- Job: hold the inboard pivot of a test vehicle's suspension arm below the frame.
- Datum: the pivot axis, which runs across the vehicle; heights are from it.
- Pivot boss: a weldable steel ring 130 mm across and 25 mm thick, which a mandrel holds on the axis during assembly.
- Inner rail: its flat outboard face spans heights 300 to 400 mm and runs fore and aft past the pivot.
- Cross member: underside at 400 mm, 100 mm wide, centred over the axis.
- Two cross plates meet the outboard face between 85 and 90 mm before and behind the axis, from 15 mm below it to 400 mm above.
- Load: a 15 kN wheel shock pulls the boss down with 31 kN and fore or aft with 6.5 kN. The cross plates take the thrust along the axis.
- Keep everything above −100 mm, for ground clearance.
- Outdoors, with mud and stones. Six a year.

The part hangs a loaded ring 300 mm below a rail, and other plates take the sideways thrust. A flat plate is therefore enough: 6 mm S355, laser cut, welded and painted with the frame.

The top is 380 mm wide, which gives a long weld on the inner rail's face and under the cross member. Below the rail the sides taper toward 140 mm at the bottom. The taper can't be steeper: 15 mm below the axis the plate is still 92 mm to each side, and the cross plates land out to 90 mm.

The hole is 130.4 mm, 0.4 mm over the boss, so the boss can sit on an alignment mandrel during welding. At the axis the plate is 193 mm wide, which leaves 63 mm of steel beside the hole. The pull gives 31,000/(63 × 6) = 82 N/mm², against a yield of 355. The lower edge lies 85 mm below the axis, with 40 mm corner radii.

The model, in OpenSCAD:

```openscad
// Inner bracket, drawn lying flat: the pivot axis is x = y = 0, y is the height above it, and z runs through the thickness.

$fn = 180;
eps = 0.01;

PIVOT_Z = 475;
BOSS_R = 65;
RAIL_H = 150;
FRAME_TOP = 1025;
FRAME_LOW = FRAME_TOP - RAIL_H;
KEEL_H = 100;
INNER_BRACKET_T = 6;

top = FRAME_LOW - PIVOT_Z;

// An outline that is symmetric about x = 0, from its right half.
function closed(half) = concat(
    half,
    [for (i = [len(half) - 1 : -1 : 0]) [-half[i][0], half[i][1], half[i][2]]]
);

function xy(p) = [p[0], p[1]];
function unit(v) = v / norm(v);

// The points of corner b between its neighbours a and c, on a convex counterclockwise outline.
function corner(a, b, c, radius) =
    radius == 0 ? [b] :
    let (
        u = unit(a - b),
        v = unit(c - b),
        half_angle = acos(u * v) / 2,
        centre = b + unit(u + v) * radius / sin(half_angle),
        start = atan2(u[0], -u[1]),
        sweep = 180 - 2 * half_angle,
        steps = ceil($fn * sweep / 360)
    )
    [for (i = [0 : steps])
        let (angle = start + sweep * i / steps)
        centre + radius * [cos(angle), sin(angle)]];

// A polygon through corners [x, y, radius]; radius 0 leaves a corner sharp.
module outline(corners) {
    n = len(corners);
    polygon([
        for (i = [0 : n - 1])
            each corner(
                xy(corners[(i + n - 1) % n]),
                xy(corners[i]),
                xy(corners[(i + 1) % n]),
                corners[i][2]
            )
    ]);
}

difference() {
    linear_extrude(INNER_BRACKET_T)
        outline(closed([[70, -85, 40], [190, top - KEEL_H, 30], [190, top, 0]]));

    translate([0, 0, -eps])
        cylinder(d = 2 * BOSS_R + 0.4, h = INNER_BRACKET_T + 2 * eps);
}
```
